The fixed core of a drone motor that runs wet in seawater. 4,000 a year.

Datum: the mounting face, z toward the propeller.

- It is held to a 3.5 mm plate by four M2 x 6 screws on a 12 mm circle. The plate's pad supports a foot up to 17 mm across.
- Two ball bearings, 3 x 8 x 4 mm: one from z 0 to 4, the other from 5.5 to 9.5.
- Thrust of 10.7 N enters the outer bearing, toward the plate.
- The wound stator has a 9.4 mm bore and is bonded on, its core from z 4.8 to 11.3. The windings stand 1.2 mm beyond the core. Its reaction is 0.08 N m.
- Three leads of 1.6 mm must pass the foot toward the plate's arm.
- The spinning bell begins at z 3.6, outside the stator.

Bearings, stator and mounting face must share one axis, so the part is turned from 6061 aluminium bar, then milled for the screw holes and lead gaps, and anodised.

A 2.5 mm thick foot, 15.6 mm across, takes the four M2 threads; a 6 mm screw through the plate fills them. The stator's reaction puts only 80 / (4 x 6) = 3.3 N on each screw. Four scallops between the screws let the leads out on whichever side the arm lies.

The tube is 9.36 mm outside, which leaves 0.04 mm for the stator's bond. A 9.9 mm collar ends at z 4.8 and sets the stator's height, so the windings clear the foot.

Both bearing seats measure 7.99 mm after anodising, for a light press. The coat takes up to its own thickness off a bore and adds as much to an outside diameter, so the seats are bored larger and the tube is turned smaller by that much. Between them a shoulder 1.5 mm long, with a 7 mm bore, stops both bearings and takes the thrust from the outer one. The tube's wall over a bearing is 0.69 mm.

The part in build123d (millimetres):

```python
"""Motor base."""

import math
from build123d import *

MOTOR_PCD = 12
BASE_D, BASE_T, SCALLOP_AT, SCALLOP_R = 15.6, 2.5, 9, 3.5
TUBE_D, COLLAR_D, TUBE_END, TUBE_BORE = 9.4, 9.9, 9.5, 7
BEARING_D = 8
BEARING_W = 4
BEARING_SEAT = BEARING_D - 0.01  # N7, against a shoulder; retaining compound keeps it tight when hot
STATOR_Z = 4.8
GLUE_GAP = 0.04


def outline(corners):
    """A face from (x, y, radius) corners."""
    points, runs = [Vector(c[0], c[1]) for c in corners], []
    for k, corner in enumerate(corners):
        at, radius = points[k], corner[2] if len(corner) > 2 else 0
        back, on = (points[k - 1] - at).normalized(), (points[(k + 1) % len(points)] - at).normalized()
        half = math.radians(back.get_angle(on)) / 2
        reach = radius / math.tan(half)
        runs.append((at + back * reach, at + (back + on).normalized() * (radius / math.sin(half) - radius), at + on * reach, radius))
    edges = []
    for (start, middle, end, radius), following in zip(runs, runs[1:] + runs[:1]):
        if radius:
            edges.append(Edge.make_three_point_arc(start, middle, end))
        if (following[0] - end).length > 1e-6:
            edges.append(Edge.make_line(end, following[0]))
    face = Face(Wire(edges))
    return face if face.normal_at().Z > 0 else -face


def turned(profile):
    """A body of revolution about z from (radius, z) corners."""
    return Solid.revolve(Plane.XZ * outline(profile), 360, Axis.Z)


ON_BASE = (Align.CENTER, Align.CENTER, Align.MIN)

seat, bore, tube = BEARING_SEAT / 2, TUBE_BORE / 2, (TUBE_D - GLUE_GAP) / 2
with BuildPart() as base:
    add(turned([(seat + 0.2, 0), (BASE_D / 2, 0), (BASE_D / 2, BASE_T), (COLLAR_D / 2, BASE_T), (COLLAR_D / 2, STATOR_Z), (tube, STATOR_Z),
                (tube, TUBE_END - 0.2), (tube - 0.2, TUBE_END), (seat + 0.2, TUBE_END), (seat, TUBE_END - 0.2), (seat, TUBE_END - BEARING_W),
                (bore, TUBE_END - BEARING_W), (bore, BEARING_W), (seat, BEARING_W), (seat, 0.2)]))
    with PolarLocations(SCALLOP_AT, 4, 45):  # the leads leave by one of these
        Cylinder(SCALLOP_R, BASE_T, align=ON_BASE, mode=Mode.SUBTRACT)
    with PolarLocations(MOTOR_PCD / 2, 4):
        Cylinder(1, BASE_T, align=ON_BASE, mode=Mode.SUBTRACT)

result = base.part
```
